A gripper's frame has two upright side plates, which hang from a stainless top plate. Four lugs under that plate take them, and must let the side plates come off and go back in exactly the same place.

- Side plate: 8 mm steel; its horn is 30 mm wide and ends 4 mm below the top plate.
- Each horn has an M10 flange bolt 18 mm below the top plate, and a 5 mm dowel 10 mm lower, under the bolt's rim.
- The bolt is 20 mm long and goes in from outside. There is no room for a nut behind.
- The lug's outer face, 90 mm from the frame's middle, must lie in one plane with its neighbour's.
- Load per lug: 1.2 kN up or down, 0.25 kN sideways.
- Yearly need: 48.

With no room for a nut, the lug itself has to hold the thread. A 10 mm thickness gives an M10 bolt one diameter of engagement, and the bolt comes out 2 mm behind. I laser it from 12 mm stainless 304, 2 mm more than it needs in the end, so that it welds to the top plate without a change of steel.

Welding pulls small pieces out of line. The outer face is therefore milled together with its neighbour's afterwards, which takes off the spare 2 mm and brings it to 90 mm from the frame's middle, and only then are the thread and the dowel hole finished. The dowel sets the position and the bolt only clamps.

The lug is as wide as the horn, 30 mm, which leaves 10 mm beside the thread. At 38 mm high it keeps 7.5 mm of steel below the dowel hole. Its lower corners have an 8 mm radius.

CAD program (build123d, mm):

```python
"""Lug as finished, lying flat: y = 0 is its top edge, against the top plate's underside, y points up and z runs through the thickness.

HORN_BOLT_Z, HORN_PIN_Z and TOP_Z are heights in the whole gripper; only their differences count here.
"""

from build123d import *

HORN_WIDE = 30
HORN_BOLT_Z = 359
HORN_PIN, HORN_PIN_Z = 5, HORN_BOLT_Z - 10  # a dowel under the rim of each bolt
TOP_Z = 377
LUG_T = 10
LUG_HIGH = 38
UP = (0, 0, 1)
UNDER = (Align.CENTER, Align.CENTER, Align.MAX)
CUT = Mode.SUBTRACT


def at(point, up=UP, along=None):
    """A place whose z points along up."""
    return Location(Plane(origin=point, z_dir=up, x_dir=along))


def outline(corners, plane=Plane.XY):
    """A sketch through corners (u, v), or (u, v, radius) where they are rounded."""
    with BuildSketch(plane) as sketch:
        points = [c[:2] for c in corners]
        turn = sum(a[0] * b[1] - a[1] * b[0] for a, b in zip(points, points[1:] + points[:1]))
        Polygon(*(points if turn > 0 else points[::-1]), align=None)
        for u, v, radius in (c for c in corners if len(c) > 2 and c[2]):
            fillet(sketch.vertices().sort_by_distance((u, v, 0))[0], radius)
    return sketch.sketch


def drill(points, d, deep, up=UP, tip=False):
    """Holes in the piece being built, from points on a face that looks along up."""
    with Locations(*[at(p, up) for p in points]):
        Cylinder(d / 2, deep, align=UNDER, mode=CUT)
        if tip:
            with Locations((0, 0, -deep)):
                Cone(0, d / 2, 0.3 * d, align=UNDER, mode=CUT)


thick = LUG_T

half = HORN_WIDE / 2
with BuildPart() as part:
    extrude(outline([(-half, -LUG_HIGH, 8), (half, -LUG_HIGH, 8), (half, 0), (-half, 0)]), thick)
    drill([(0, HORN_BOLT_Z - TOP_Z, thick)], 10, thick)
    drill([(0, HORN_PIN_Z - TOP_Z, thick)], HORN_PIN, thick)

result = part.part
```
